A lifting cylinder hangs under a steel mast, and this part joins the two; 60 are needed a year. The cylinder's top has a centring boss 45 across and 4 high, and four M10 threads on a 72 mm square, 17 deep; above, concentric with the boss, comes the mast's round steel tube, 60 outside with a 5 mm wall. The joint carries 950 N of weight and up to 270 N m of tilt in any direction, and the cylinder must come off for service with a normal hexagon key.

The tube is welded on and the cylinder is screwed on, so this is a disc of weldable S355, turned from a sawn blank and drilled in a jig.

Tilt across the diagonal is the worst case: 270 N m / 102 mm, plus a quarter of the weight, is 2.9 kN on one screw. That screw pulls 21 mm outside the tube. The disc is 14 thick, with 12 left under the tube; there, counting 40 mm of width, it sees 63 MPa. The thickness also lets a 30 mm screw use 16 of the 17 mm of thread.

A 45.2 mm bore centres on the boss. On top, a recess 60.4 across and 2 deep centres the tube for welding. The disc is 124 across, so that 16 mm screw heads just fit inside its 3 mm edge chamfer, with 13 mm left between head and tube.

The model, in build123d:

```python
"""Foot flange. ISO 15552 bore 80: centred on the 45 spigot, four M10 on a 72 square."""

import math
from dataclasses import dataclass
from build123d import *

UP = (0, 0, 1)
DOWN = (0, 0, -1)
SIDES = (-1, 1)
LEAD = 0.5  # lead-in on bores, spigots and shaft ends
CLEARANCE = {4: 4.5, 5: 5.5, 6: 6.6, 8: 9, 10: 11, 12: 13.5}


@dataclass
class Holes:
    """Like holes: their mouths, the way in, the drill and its depth at full diameter."""
    spots: list
    along: tuple
    d: float
    depth: float
    tap: float = 0
    pitch: float = 0
    tap_depth: float = 0
    sink: float = 0
    reamed: bool = False
    flat: bool = False


class Blend(float):
    """The radius of an inside corner on a turned piece."""


def clear(spots, along, size, wall):
    return Holes(spots, along, CLEARANCE[size], wall + 1)


def four(x, y, z):
    return [(i * x, j * y, z) for i in SIDES for j in SIDES]


TIE_SQUARE = 72
BOSS_D = 45
FLANGE_D = 124
FLANGE_T = 14
FLANGE_EDGE = 3
COLLAR_D = 60
COLLAR_RECESS = 2
FLANGE_HOLES = [clear(four(TIE_SQUARE / 2, TIE_SQUARE / 2, FLANGE_T), DOWN, 10, FLANGE_T)]


def at(point, way=UP, x_dir=None):
    """A place whose z points along way."""
    return Plane(point, x_dir=x_dir, z_dir=way).location


def half_section(*corners):
    """The half section of a turned piece, from corners (diameter, z), (diameter, z, chamfer) or (diameter, z, Blend)."""
    spots, points = [Vector(c[0] / 2, c[1]) for c in corners], []
    blends = {k: c[2] for k, c in enumerate(corners) if isinstance(c[-1], Blend)}
    for k, corner in enumerate(corners):
        near = (spots[k - 1], spots[(k + 1) % len(spots)])
        points += [spots[k] + (n - spots[k]).normalized() * corner[2] for n in near] if len(corner) > 2 and k not in blends else [spots[k]]
    with BuildSketch(Plane.XZ) as section:
        with BuildLine():
            Polyline(*points, close=True)
        make_face()
        for k, radius in blends.items():
            fillet(section.vertices().sort_by_distance(spots[k])[0], radius)
    return section.sketch


def drill(*patterns):
    """Cuts hole patterns into the piece that is being built."""
    for h in patterns:
        point = 0 if h.flat else h.d / 2 / math.tan(math.radians(59))
        mouth = max(h.tap, h.d)
        wall = [(h.sink, -0.5), (h.sink, 0), (mouth, (h.sink - mouth) / 2)] if h.sink else [(mouth, -0.5)]
        thread = [(h.tap, h.tap_depth), (h.d, h.tap_depth)] if h.tap else []
        tool = Solid.revolve(half_section((0, -0.5), *wall, *thread, (h.d, h.depth), (0, h.depth + point)).face(), 360, Axis.Z)
        with Locations(*[at(spot, h.along) for spot in h.spots]):
            add(tool, mode=Mode.SUBTRACT)


seat, pilot = COLLAR_D + 0.4, BOSS_D + 0.2
with BuildPart() as part:
    revolve(half_section((pilot, 0, LEAD), (FLANGE_D, 0, 1), (FLANGE_D, FLANGE_T, FLANGE_EDGE), (seat, FLANGE_T),
                         (seat, FLANGE_T - COLLAR_RECESS), (pilot, FLANGE_T - COLLAR_RECESS)), Axis.Z)
    drill(*FLANGE_HOLES)

result = part.part
```
